On a camera mast, a slim upper tube has to stand on a thicker post, and this part joins the two. The post is a steel box section 110 mm square with a 3 mm wall and 6 mm outer corners; the upper tube is a 70 × 50 × 3 mm steel section whose centre lies 8 mm off the post's, along its 70 mm side. When the camera is folded out along that same direction, the upper tube brings down a bending moment of about 56 N m; the mast is welded and coated as one, stands indoors, and 25 are built a year.

The upper tube's walls don't meet the post's, so the moment has to cross a plate in bending. Over the tube's 70 mm it becomes a pair of forces of 56/0.07 = 800 N. On the wider side 25 mm of plate lie unsupported between the tube and the post's inner face. Taken as a 50 mm wide cantilever of 5 mm plate, that strip sees 800 × 25/(50 × 5²/6) = 96 MPa, well under the yield of S235.

The plate is 114 mm square, 4 mm more than the post. That leaves a 2 mm ledge all round for a fillet weld, and the 8 mm corners keep the ledge even round the post's 6 mm ones.

A 20 mm hole in the middle joins the hollows of the two tubes. The cap is laser-cut and needs no further work before welding.

CAD program (CadQuery, mm):

```python
"""Mast post cap."""

import cadquery as cq

post = (110, 110, 3)
cap_t = 5

side = post[0] + 4
t = cap_t
bore = 20

result = (
    cq.Workplane("XY")
    .rect(side, side)
    .extrude(t)
    .edges("|Z")
    .fillet(8)
    .faces(">Z")
    .workplane()
    .hole(bore)
)
```
